This base carries a 7 kg robot arm and houses its first drive. Datum: turning axis at floor level, x forward, mm.

- Stand: four M10 bolts on a 160 square; 6 mm pins at x 66, y ±92.
- Reducer on top, z 197.5: body Ø115, 32.5 deep; flange Ø147; twelve M5 on Ø132.
- A Ø220 drum turns 1 above. Its lug strikes an M10 screw at x −121.
- Motor, 80 square, at x −85. Its 84 × 105 plate enters from below and bolts up against z 135: four M5 at x −85 ±22, y ±46.5.
- Harness clip: M5 facing down at (−16, −36, 67).
- Rear panel 126 × 176 at x −156: six M4 at y ±57.5, z 19, 93, 167.
- Bottom plate 227 × 121: four M4 at x −145 and 68, y ±34.

Peak load 433 N m about the upright axis. Tipping, 433 N m from the arm's first tilting axis, at x 30, z 395, and with it the sideways push of the swinging arm. Dry factory. 1,500 a year.

The base is a closed shell with a motor inside, wanted 1,500 times a year. That suits a sand casting round one core, in A356 hardened to T6; milling it from solid would waste most of the block.

The tilting drive's 433 N m comes with a sideways push, 395 mm up. With the upright arm's mass taken half a metre beyond that axis, the push is 433 / 0.5 = 866 N, and the floor sees 433 + 866 × 0.395 = 775 N m. That pulls each rear bolt with 775 / 0.16 / 2 = 2.42 kN, which 15 mm of foot under the bolt heads carries easily. From the foot a cone widens from R96 to R110, to end flush with the drum. Its wall is 13 mm, with five 10 mm ribs inside the front half.

A box with 10 mm walls grows out behind for motor and panel. The 12.5 mm deck is tapped through for the reducer's M5 screws.

The core leaves through three openings that are needed anyway: the reducer's bore, a rear window and a floor hatch. The hatch is 108 wide, so the 105 mm motor plate passes. The seats are milled from below and from above. The rear face and its six M4 holes, which neither set-up can drill, take a third from behind. The rest is painted.

The model, in FreeCAD:

```python
"""Base."""

import math
import FreeCAD as App
import Part
from FreeCAD import Vector

X, Y, Z = Vector(1, 0, 0), Vector(0, 1, 0), Vector(0, 0, 1)
ORIGIN = Vector(0, 0, 0)


def at(x, y, z, way=Z):
    """A place whose own z points the given way."""
    return App.Placement(Vector(x, y, z), App.Rotation(Z, way))


def polar(radius, degrees):
    return radius * math.cos(math.radians(degrees)), radius * math.sin(math.radians(degrees))


PITCH = {4: 0.7, 5: 0.8}
STOCK = 2.5
DRAFT = 1.2
BEAD = 0.7  # depth of a seam on a casting

CLIP_D, CLIP_REACH, CLIP_M = 21, 20, 5  # the bundle that it grips, the reach from its screw to the loop's middle, and its screw
CLIP_T = 1.2
CLIP_HEIGHT = CLIP_D / 2 + CLIP_T
J1_BODY, J1_PCD, J1_SCREWS, J1_M = 115, 132, 12, 5
J1_CENTRES = (370 - 5 * 40) / 2  # belt of 370 on two pulleys with 40 teeth

DRUM_R, BASE_TOP = 110, 197.5
BOX_ROWS = [(-30, -30, -30, 195, 69, 14, DRAFT, 4, 89), (-105, -30, -105, 195, 67.5, 14, DRAFT, 4, 89),
            (-135, -30, -135, 193, 66.5, 14, DRAFT, 4, 89), (-165, -30, -165, 183, 65.5, 14, DRAFT, 4, 89)]
BASE_WALL = 13
BOX_WALL = 10
FOOT, FOOT_R, FOOT_T, PAD_T, PAD_CORNER = 200, 20, 29, 15, (55, 66)
BASE_LOW_R, BASE_BACK = 96, -156
FLOOR_T, DECK_T, FRAME_T = 13, 12.5, 10
BASE_RIB, BASE_RIB_TURNS = [(70, 5), (120, 5), (120, 190), (73, 190)], (-90, -45, 0, 45, 90)
FOOT_HOLES = [at(x, y, 0, -Z) for x in (-80, 80) for y in (-80, 80)]  # for M10 on a 160 square
FOOT_DOWELS = [at(66, y, 0, -Z) for y in (-92, 92)]  # 6 H7, 184 apart
HATCH, HATCH_W = [(-138, -10), (60, -10), (60, FLOOR_T + 2), (-138, FLOOR_T + 2)], 108  # cored
RECESS_X, RECESS_L, RECESS_W, RECESS_R, RECESS_T = -38, 228, 122, 12, 4.5
BOTTOM_THREADS = [at(x, y, RECESS_T, -Z) for x in (-145, 68) for y in (-34, 34)]
J1_AT = at(0, 0, BASE_TOP)
J1_THREADS = [at(*polar(J1_PCD / 2, 360 * k / J1_SCREWS), BASE_TOP) for k in range(J1_SCREWS)]
STOP_AT = at(-121, 0, BASE_TOP)
STOP_M, STOP_DEPTH = 10, 22
THICK_PLATE = 5
J1_PLATE_SLOTS = [(x, y) for x in (-22, 22) for y in (-46.5, 46.5)]
J1_PLATE_THREADS = [at(x - J1_CENTRES, y, 130 + THICK_PLATE, -Z) for x, y in J1_PLATE_SLOTS]
HARNESS_Z, HARNESS_TURN, HARNESS_HELD = 55, 35, 34  # its level run toward J1, and how far from J1 the clip holds it
BASE_CLIP = [App.Placement(ORIGIN, App.Rotation(Z, HARNESS_TURN + 90)) * at(-CLIP_REACH, HARNESS_HELD, HARNESS_Z + CLIP_HEIGHT, -Z)]
WINDOW, WINDOW_W = [(BASE_BACK - 10, 14), (BASE_BACK + FRAME_T + 2, 14), (BASE_BACK + FRAME_T + 2, 173), (BASE_BACK - 10, 173)], 102  # cored
PANEL_Z = 93
PANEL_SPOTS = [(y, z) for y in (-57.5, 57.5) for z in (-74, 0, 74)]
PANEL_THREADS = [at(BASE_BACK, y, PANEL_Z + z, -X) for y, z in PANEL_SPOTS]


def section(row, wall):
    """The twelve arcs of a section, set in by wall."""
    x0, z0, x1, z1, half, corner, *turns = row
    first, second = Vector(x0, 0, z0), Vector(x1, 0, z1)
    middle, along = (first + second) * 0.5, (first - second).normalize()
    depth, half, corner = (first - second).Length / 2 - wall, half - wall, max(corner - wall, 2)
    turns = [math.radians(t) for t in (*turns, 90)]
    spans = list(zip(turns, turns[1:]))
    du = [math.cos(a) - math.cos(b) for a, b in spans]
    dy = [math.sin(b) - math.sin(a) for a, b in spans]
    u, y, det = depth - corner * du[1], half - corner * dy[1], du[0] * dy[2] - du[2] * dy[0]
    radii = ((u * dy[2] - y * du[2]) / det, corner, (y * du[0] - u * dy[0]) / det)
    quarter = [(depth, 0)]
    for radius, (a, b) in zip(radii, spans):
        u, y = quarter[-1]
        quarter += [(u - radius * (math.cos(a) - math.cos(t)), y + radius * (math.sin(t) - math.sin(a))) for t in ((a + b) / 2, b)]
    left = quarter + [(-u, y) for u, y in quarter[-2::-1]]
    points = [middle + along * u + Y * y for u, y in left + [(u, -y) for u, y in left[-2::-1]]]
    return [Part.Arc(*points[k:k + 3]).toShape() for k in range(0, 24, 2)]


def even(rows, count):
    """Rows at even steps, on curves that never overshoot the given rows."""
    pairs = list(zip(rows, rows[1:]))
    steps = [(math.dist(a[:2], b[:2]) + math.dist(a[2:4], b[2:4])) / 2 for a, b in pairs]
    rates = [[(v - u) / h for u, v in zip(a, b)] for (a, b), h in zip(pairs, steps)]
    slopes = [rates[0], *([2 * p * q / (p + q) if p * q > 0 else 0 for p, q in zip(a, b)] for a, b in zip(rates, rates[1:])), rates[-1]]
    starts, out = [0], []
    for h in steps:
        starts.append(starts[-1] + h)
    for s in [starts[-1] * i / count for i in range(count + 1)]:
        k = max(i for i in range(len(steps)) if starts[i] <= s)
        t, h = (s - starts[k]) / steps[k], steps[k]
        out.append([(1 + 2 * t) * (1 - t) ** 2 * a + t * (1 - t) ** 2 * h * p + t * t * (3 - 2 * t) * b + t * t * (t - 1) * h * q
                    for a, b, p, q in zip(rows[k], rows[k + 1], slopes[k], slopes[k + 1])])
    return out


def skin(wall=0):
    """The outer shape of the box; with wall, the room inside it."""
    wires = [Part.Wire(section(row, wall)) for row in even(BOX_ROWS, 18)]
    return Part.makeLoft(wires, True, False, False, 8)


def outline(corners, y, inset=0):
    """A closed wire from (x, z), counterclockwise, at the given y, with each side moved in by inset."""
    points = [Vector(x, z, 0) for x, z in corners]
    sides = [(b - a).normalize() for a, b in zip(points, points[1:] + points[:1])]
    normals = [Vector(-s.y, s.x, 0) for s in sides]
    moved = [p + (m + n) * (inset / (1 + m.dot(n))) for p, m, n in zip(points, normals[-1:] + normals[:-1], normals)]
    ring = [Vector(p.x, y, p.y) for p in moved]
    return Part.makePolygon(ring + ring[:1])


def drafted(corners, half, taper=DRAFT):
    """A side outline (x, z), drawn out to both sides from the parting with draft."""
    inset = half * math.tan(math.radians(taper))
    return Part.makeLoft([outline(corners, -half, inset), outline(corners, 0), outline(corners, half, inset)], True, True)


def block(x, y, z):
    """A box between two values of each coordinate."""
    return Part.makeBox(abs(x[1] - x[0]), abs(y[1] - y[0]), abs(z[1] - z[0]), Vector(min(x), min(y), min(z)))


def rounded(x, length, width, radius, low, high):
    """A block with round upright corners, its middle at x."""
    body = block((x - length / 2, x + length / 2), (-width / 2, width / 2), (low, high))
    upright = [e for e in body.Edges if e.BoundBox.ZLength > (high - low) / 2]
    return body.makeFillet(radius, upright)


def rod(place, d, low, high):
    """A cylinder along the z of place."""
    return Part.makeCylinder(d / 2, high - low, place.multVec(Vector(0, 0, low)), place.Rotation.multVec(Z))


def threads(places, m, depth):
    """Blind tapped holes, drilled three pitches deeper."""
    pitch = PITCH[m]
    return [rod(p, m, -depth, 0).fuse(rod(p, m - pitch, -depth - 3 * pitch, -depth)) for p in places]


def base_cone(wall, low, high):
    def radius(z):
        return BASE_LOW_R + (DRUM_R - BASE_LOW_R) * z / BASE_TOP - wall
    return Part.makeCone(radius(low), radius(high), high - low, Vector(0, 0, low))


def base_outer():
    half = FOOT / 2
    body = drafted([(-half, -9), (half, -9), (half, FOOT_T), (-half, FOOT_T)], half)
    body = body.common(rounded(0, FOOT, FOOT + 0.2, FOOT_R, -9, 41))
    # seats for the four bolts
    corners = [(PAD_CORNER[0], PAD_T), (120, PAD_T), (120, 50), (PAD_CORNER[0], 50)]
    pad = Part.makeLoft([outline(corners, PAD_CORNER[1]),
                         outline(corners, PAD_CORNER[1] + 40, -40 * math.tan(math.radians(DRAFT)))], True, True)
    pads = [pad, pad.mirror(ORIGIN, X)]
    pads += [p.mirror(ORIGIN, Y) for p in pads]
    for pad in pads:
        body = body.cut(pad)
    body = body.fuse(base_cone(0, -8, BASE_TOP + 8)).removeSplitter()
    body = body.fuse(skin()).removeSplitter()
    body = body.fuse(rod(STOP_AT, 26, -8, 8)).removeSplitter()
    for side in (1, -1):  # a seam runs up each side of the cone
        rise = Vector(0, side * (DRUM_R - BASE_LOW_R), BASE_TOP)
        points = [Vector(0, side * (BASE_LOW_R - BEAD), 0), Vector(-2 * BEAD, side * (BASE_LOW_R + BEAD), 0),
                  Vector(2 * BEAD, side * (BASE_LOW_R + BEAD), 0)]
        seam = Part.Face(Part.makePolygon(points + points[:1]))
        body = body.cut(seam.translated(rise * (FOOT_T / BASE_TOP)).extrude(rise))
    return body


def base_room():
    room = base_cone(BASE_WALL, 0, BASE_TOP).fuse(skin(BOX_WALL)).removeSplitter()
    room = room.common(block((BASE_BACK + FRAME_T, 120), (-120, 120), (FLOOR_T, BASE_TOP - DECK_T)))
    for place in J1_PLATE_THREADS + BASE_CLIP:  # lugs for the motor's plate and the clip
        x, y, z = place.Base
        room = room.cut(rod(place, 14, -20, 2))
        room = room.cut(block((x - 6, x + 6), (y, math.copysign(110, y)), (z + 2, z + 18)))
    for turn in BASE_RIB_TURNS:
        room = room.cut(drafted(BASE_RIB, 5, 2).rotated(ORIGIN, Z, turn))
    room = room.fuse(drafted(HATCH, HATCH_W / 2)).fuse(drafted(WINDOW, WINDOW_W / 2)).removeSplitter()
    for place in PANEL_THREADS + BOTTOM_THREADS:
        room = room.cut(rod(place, 11, -13, 0))
    room = room.cut(rod(STOP_AT, 24, -STOP_DEPTH, 0))
    return room.fuse(rod(J1_AT, J1_BODY - 2 * STOCK, -DECK_T - 1, 28)).removeSplitter()


part = base_outer().common(block((BASE_BACK, 130), (-130, 130), (0, BASE_TOP)))
part = part.cut(base_room()).removeSplitter()

# J1's seat, with a lead-in chamfer
lead = 0.5
seat = rod(J1_AT, J1_BODY, -DECK_T, -lead).fuse(
    Part.makeCone(J1_BODY / 2, J1_BODY / 2 + lead, lead, Vector(0, 0, BASE_TOP - lead)))

tools = [seat]
tools += [rod(p, J1_M, -DECK_T, 0) for p in J1_THREADS]
tools += [rod(STOP_AT, STOP_M, -STOP_DEPTH, 0)]
tools += [rounded(RECESS_X, RECESS_L, RECESS_W, RECESS_R, 0, RECESS_T)]
tools += threads(BOTTOM_THREADS, 4, 7.5)
tools += [rod(p, 12, -PAD_T - 2, 0) for p in FOOT_HOLES]
tools += [rod(p, 6, -PAD_T - 2, 0) for p in FOOT_DOWELS]
tools += [rod(p, 14.5, 0, 4) for p in J1_PLATE_THREADS]
tools += threads(J1_PLATE_THREADS, 5, 13)
tools += [rod(p, 14.5, 0, 4) for p in BASE_CLIP]
tools += threads(BASE_CLIP, CLIP_M, 7)
tools += threads(PANEL_THREADS, 4, 8.5)
for tool in tools:
    part = part.cut(tool)

result = part.removeSplitter()
Part.show(result)
```
